- Job: one of four uprights that carry the lamp tower of a disinfection robot over its chassis.
- Datum: the chassis plate's upper face, at the post's axis.
- Foot: stands on the chassis plate, 6 mm thick, through which an M8 × 20 screw comes up on the axis.
- Head: the top plate lies 304 mm up, is 8 mm thick, and takes the same screw from above.
- On the way it is lowered through a 31 mm square window in a shelf, 144 to 147 mm up, which guides it.
- Load: 300 N down, plus 240 N up or down when someone pushes the tower; 15 N sideways at the head.
- Dry, indoors, no motion.
- 1,200 a year.

The window asks for a square bar just under 31 mm with a threaded hole in the middle of each end. Stock 30 × 30 slotted profile in 6063-T6 is that bar, with half a millimetre of play all round. Its core takes an M8 thread, so the only work is a saw cut at 304 mm and two tapped ends.

The threads are 20 mm deep. The lower screw reaches 20 − 6 = 14 mm into the post and the upper one 12 mm, so neither bottoms.

Strength decides nothing. The section has about 400 mm² of metal, and 540 N on it is 1.4 MPa. The sideways load bends it with about 15 × 152 = 2.3 N m. The four slots do no work here; they come with the stock.

The part in CadQuery (millimetres):

```python
"""Frame post."""

import cadquery as cq

CHASSIS_Z = 70
CHASSIS_T = 6
CHASSIS_TOP = CHASSIS_Z + CHASSIS_T
TOP_Z = 380
POST = 30
POST_THREAD = 20


def both_sides(half):
    return [*half, *((a, -b) for a, b in half[::-1])]


def post_profile(length):
    """Slotted aluminium profile 30 x 30, slot 8."""
    profile = cq.Workplane("XY").rect(POST, POST).extrude(length).edges("|Z").fillet(2)
    slot = (
        cq.Workplane("XY")
        .polyline(both_sides([(16, 4.1), (12.8, 4.1), (12.8, 8.2), (9.8, 8.2), (6.2, 4.6)]))
        .close()
        .extrude(length)
    )
    for angle in (0, 90, 180, 270):
        profile = profile.cut(slot.rotate((0, 0, 0), (0, 0, 1), angle))
    return profile.cut(cq.Workplane("XY").circle(3.4).extrude(length))


length = TOP_Z - CHASSIS_TOP
result = (
    post_profile(length)
    .faces(">Z")
    .workplane(origin=(0, 0, length))
    .hole(2 * 4, POST_THREAD)
    .faces("<Z")
    .workplane(origin=(0, 0, 0))
    .hole(2 * 4, POST_THREAD)
)
```
